A toy pump stands on a drinks bottle, and this part joins the two. Heights are from its lower rim, which rests on a 1.5 mm plate in the toy with a 31 mm hole centred on the bottle's axis. The neck is 28 mm PCO 1881: thread 27.4 mm over 24.2 mm, pitch 2.7 mm. The pump's foot, 7.6 mm in diameter, stands 2.5 mm behind the bottle's axis and ends 5 mm up; from 25 to 29 mm it has a cross key, 11.2 x 1.5 mm, and above that it widens to 10 mm and bears down on this part. Above 10 mm the toy's wall leaves 16.1 mm behind the bottle's axis. Pairs of ledges, 2.4 mm apart, flank the pump's axis about 13 mm up, from 8.5 mm outward on both sides. The pump draws 3.6 mL/s, which air must replace. A child tightens the bottle by hand and may lift it, 0.5 kg, by the toy. 100,000 a year.

PP suits a wet threaded cap. The skirt tapers to 15.5 mm in radius, 0.6 mm inside the toy's wall, and its 17 mm rim overlaps the plate's hole by 1.5 mm, which carries the bottle's 5 N.

The thread reaches in to 25.4 mm, so it engages the bottle's by 1 mm. That is too deep to strip off a core and would normally need an unscrewing mould. I split it into three lands of 90 degrees, each under a slot through the roof, so the mould simply opens.

The collar on the roof is offset 2.5 mm for the pump's foot and keyed to it. Only a 0.5 mm band at the bottom grips, 0.09 mm tight, which seals yet pushes on by hand.

Two fins, 2 mm thick, stand between the ledges and take the tightening torque instead of the pump. A 1.2 mm hole in the roof lets air in; 3.6 mL/s passes it at only 3 m/s.

CAD program (CadQuery, mm):

```python
"""Bottle cap."""

import cadquery as cq

WALL = 1.5
DRAFT = 0.6  # degrees, on ribs, posts and bores
GAP = 0.2  # play of moulded pieces that run or drop in
FLOAT = 0.4  # play where the sizes of several mouldings add up
BULKHEAD_Z = (13.5, 15)
GRIP = 0.09
PUMP_Y = 7.5
CYLINDER_Z = (44, 84)
FOOT_D = 7.6
WING_T = 1.5
KEY_X = 5.6
KEY_L = 4
BOTTLE_D, BOTTLE_PITCH, BOTTLE_PLAY, BOTTLE_THREAD_H = 27.4, 2.7, 0.25, 1.25
THREAD_START, THREAD_LANDS, THREAD_ARC = 2.2, 3, 90  # one turn of buttress thread in three lands, too deep to strip: each is moulded through a slot in the roof, outside the bottle's lip
AIR_HOLE_Y, AIR_HOLE_D = 9.5, 1.2  # at the rear, away from the toy's batteries
CLOSURE_Y, CLOSURE_R, CLOSURE_RIM_R, CLOSURE_H = 5, 15.6, 17, 11.3
COLLAR_BAND = 0.5  # the short land that grips the cylinder's foot, with about 25 N
FIN_X = 11.8
FIN_T = 2
FIN_H = 4


def along_thread(section, beyond):
    """Sweeps a section, given about the middle of the thread's root, along each land and on past its ends by beyond degrees."""
    r, rise = BOTTLE_D / 2 + BOTTLE_PLAY, BOTTLE_PITCH / 360
    lead = cq.Wire.makeHelix(BOTTLE_PITCH, rise * (THREAD_ARC + 2 * beyond), r)
    land = cq.Workplane("XZ").polyline([(r + x, z) for x, z in section]).close().sweep(lead, isFrenet=True).val()
    starts = [360 * k / THREAD_LANDS - beyond for k in range(THREAD_LANDS)]
    return cq.Workplane().newObject(
        [land.moved(cq.Location((0, 0, THREAD_START + rise * angle), (0, 0, 1), angle + 45)) for angle in starts]
    )


def thread_slots():
    """The slots over the thread's lands; their floors are its loaded flank."""
    return along_thread([(-BOTTLE_THREAD_H - 0.1, 0.3), (0.2, 0.65), (0.32, CLOSURE_H), (-BOTTLE_THREAD_H - 0.22, CLOSURE_H)], 1)


def make_bottle_cap():
    """Screws onto a drinks bottle; it is shut in between the toy's plate (BULKHEAD_Z) and the pump's shoulder (CYLINDER_Z[0]), and the pump's foot presses into its keyed collar and shuts it; z = 0 is its rim, on the bottle's axis, while BULKHEAD_Z, CYLINDER_Z, PUMP_Y and CLOSURE_Y are places in the toy"""
    r, collar_y, collar_top = BOTTLE_D / 2 + BOTTLE_PLAY, PUMP_Y - CLOSURE_Y, CYLINDER_Z[0] - BULKHEAD_Z[1]
    cap = (
        cq.Workplane("XZ")
        .polyline([(r + 0.4, 0), (CLOSURE_RIM_R, 0), (CLOSURE_RIM_R - 0.05, WALL), (CLOSURE_R + 0.05, WALL), (CLOSURE_R - 0.12, CLOSURE_H), (0, CLOSURE_H),
                   (0, CLOSURE_H - WALL), (r - 0.07, CLOSURE_H - WALL), (r + 0.1, 0.6)])
        .close()
        .revolve(360, (0, 0, 0), (0, 1, 0))
        .faces(">Z").edges().fillet(0.8)
    )
    roof_plane = cq.Workplane("XY", origin=(0, collar_y, CLOSURE_H))
    cap = cap.union(roof_plane.rect(2 * FIN_X, FIN_T).extrude(FIN_H, taper=DRAFT))
    cap = cap.union(along_thread([(0.4, -1.1), (0.4, 1), (-BOTTLE_THREAD_H, 0.6), (-BOTTLE_THREAD_H, -0.3)], 0))
    cap = cap.cut(thread_slots())

    collar = cq.Solid.makeCone(FOOT_D / 2 + 1.6, FOOT_D / 2 + 1.4, collar_top - CLOSURE_H, cq.Vector(0, collar_y, CLOSURE_H))
    key_section = cq.Sketch().rect(2 * KEY_X + 3, WING_T + 3).vertices().fillet(1.2).reset()
    cap = cap.union(cq.Workplane(obj=collar))
    cap = cap.union(roof_plane.placeSketch(key_section).extrude(collar_top - CLOSURE_H, taper=DRAFT))
    keyway = (
        cq.Workplane("XY", origin=(0, collar_y, collar_top))
        .rect(2 * KEY_X + 0.5, WING_T + FLOAT)
        .extrude(-2 * KEY_L, taper=DRAFT)
    )
    cap = cap.cut(keyway)

    tight, free, roof = (FOOT_D - GRIP) / 2, (FOOT_D + GAP) / 2, CLOSURE_H - WALL
    bore = (
        cq.Workplane("XZ", origin=(0, collar_y, 0))
        .polyline([(0, roof), (tight, roof), (tight, roof + COLLAR_BAND), (free, CLOSURE_H), (free + 0.15, collar_top), (0, collar_top)])
        .close()
        .revolve(360, (0, 0, 0), (0, 1, 0))
    )
    cap = cap.cut(bore)
    air_hole = cq.Workplane("XY", origin=(0, AIR_HOLE_Y, CLOSURE_H)).circle(AIR_HOLE_D / 2).extrude(3, both=True)  # lets air into the bottle
    return cap.cut(air_hole)


result = make_bottle_cap()
```
